- Fixed core of a drone's outer-rotor motor. It holds the stator and both bearings; 960 a year.
- Heights are from the arm tube's axis, on the rotor's axis.
- Mount face at 31, with 4.5 mm holes at ±20, ±34 and four 10 mm air holes at ±8, ±24.7.
- Bearings 15 x 32 x 9, undersides at 37 and 59. A wave spring, 2 high, sits under the upper one.
- Stator: 70 mm bore, 18 high, underside at 48. Its coils reach down to 44.5.
- The spinning magnet ring, 117 mm inside and 121 outside, comes down to 41. The rotor's hub turns just above 68.
- Three 5.2 mm wires come in side by side from -x, 42 mm from the axis.
- Lift 334 N, torque 15 N m, up to 3,300 rpm.
- The windings need air from below.

Bearings and stator must share one axis, so the base is a single turning in 6061, which also conducts heat out of the stator. A mill then opens the air passages.

The tower is 69.96 mm in diameter, a bonding fit in the stator's bore, with a 1.5 mm shoulder under it. At 15 N m the bond sees about 0.1 MPa. The lower bearing's seat ends in a 2 mm step above the bearing, so the lift pushes the outer ring against solid metal. The upper seat is 2 mm deeper than its bearing, for the spring.

Ten 12 mm airways run up the tower between the bearings and the stator. A 2 mm recess underneath joins them to the mount's four air holes. Seventeen 8 mm slots in the rim let more air up to the coils, and a 16 mm slot passes the three wires. The flange is 8 mm thick, which gives the M4 threads two diameters. It stops at 39, 2 mm below the spinning ring.

CAD program (build123d, mm):

```python
"""Motor base."""

import functools
from collections import namedtuple
from build123d import *

def corners(x, y):
    return [(x, y), (-x, y), (-x, -y), (x, -y)]


DOWN = (0, 0, -1)
PITCH = {3: 0.5, 4: 0.7, 5: 0.8, 6: 1, 8: 1.25, 10: 1}  # M10 is a fine thread
TAP_DRILL = {3: 2.5, 4: 3.3, 5: 4.2, 6: 5, 8: 6.8, 10: 9}
POINT = 0.3  # height of a drill's point, in diameters
Bore = namedtuple("Bore", "at along d depth through thread thread_depth", defaults=(True, 0, 0))


def tapped(at, along, size, depth, through=False):
    """A blind thread is drilled three and a half pitches deeper than it is tapped."""
    return Bore(tuple(at), tuple(along), TAP_DRILL[size], depth + (0 if through else 3.5 * PITCH[size]), through, size, depth)


DECK_Z = 31
DECK_R = 46
BASE_SCREWS = corners(20, 34)
BASE_D, BASE_TOP, TOWER_TOP, VENTS, VENT_W, VENT_R = 116, 39, 68, 18, 8, 46
STATOR_BORE = 70
STATOR_Z = 48
AIRWAYS, AIRWAY_D, AIRWAY_R = 10, 12, 26
PLENUM_R = 33
PLENUM_H = 2
WIRE_WAY_W, WIRE_WAY_R = 16, 38
BEARING_D = 32
BEARING_W = 9
BEARINGS_Z = (37, 59)
BEARING_SEAT_R = 32.02 / 2
WAVE_H = 2
BASE_HOLES = [tapped((x, y, BASE_TOP), DOWN, 4, BASE_TOP - DECK_Z, True) for x, y in BASE_SCREWS]
BASE_OUT = [(DECK_R, DECK_Z), (BASE_D / 2, BASE_TOP - 2), (BASE_D / 2, BASE_TOP), (STATOR_BORE / 2 + 1.5, BASE_TOP), (STATOR_BORE / 2 + 1.5, STATOR_Z),
            (STATOR_BORE / 2 - 0.02, STATOR_Z), (STATOR_BORE / 2 - 0.02, TOWER_TOP - 1), (STATOR_BORE / 2 - 1.02, TOWER_TOP)]
BASE_IN = [(PLENUM_R, DECK_Z), (PLENUM_R, DECK_Z + PLENUM_H), (BEARING_D / 2 + 1, DECK_Z + PLENUM_H), (BEARING_SEAT_R, DECK_Z + PLENUM_H + 1),
           (BEARING_SEAT_R, BEARINGS_Z[0] + BEARING_W), (14, BEARINGS_Z[0] + BEARING_W), (14, BEARINGS_Z[1] - WAVE_H),
           (BEARING_SEAT_R, BEARINGS_Z[1] - WAVE_H), (BEARING_SEAT_R, TOWER_TOP - 0.5), (BEARING_D / 2 + 0.5, TOWER_TOP)]


def aim(at, way):
    """A place whose z points the given way."""
    return Plane(origin=tuple(at), z_dir=tuple(way)).location


def half_section(outside, inside=None):
    """The section to revolve about z; without an inside it is solid."""
    inside = inside or [(0, outside[0][1]), (0, outside[-1][1])]
    with BuildSketch(Plane.XZ) as section:
        Polygon(*outside, *inside[::-1], align=None)
    return section.sketch


def turned(outside, inside=None, holes=()):
    with BuildPart() as piece:
        revolve(half_section(outside, inside), Axis.Z)
        drill(holes)
    return piece.part


@functools.cache
def hole_shape(d, depth, through, thread, thread_depth):
    wall = [(thread / 2, 0), (thread / 2, thread_depth)] if thread else [(d / 2, 0)]
    if not (thread and through):
        wall += [(d / 2, thread_depth)] * bool(thread) + [(d / 2, depth)]
    return turned(wall, [(0, 0), (0, depth + (0 if through else POINT * d))])


def drill(holes):
    """Cuts the holes into the piece that is being built."""
    if holes:
        add([aim(hole.at, hole.along) * hole_shape(*hole[2:]) for hole in holes], mode=Mode.SUBTRACT)


with BuildPart() as base:
    revolve(half_section(BASE_OUT, BASE_IN), Axis.Z)
    with BuildSketch(Plane.XY.offset(DECK_Z)):
        with PolarLocations(VENT_R + 13, VENTS):
            SlotOverall(26, VENT_W)
        with PolarLocations(AIRWAY_R, AIRWAYS):
            Circle(AIRWAY_D / 2)
        with Locations((-WIRE_WAY_R, 0)):
            RectangleRounded(38, WIRE_WAY_W, VENT_W / 2, align=(Align.MAX, Align.CENTER))
    extrude(amount=TOWER_TOP - DECK_Z, mode=Mode.SUBTRACT)
    drill(BASE_HOLES)

result = base.part
```
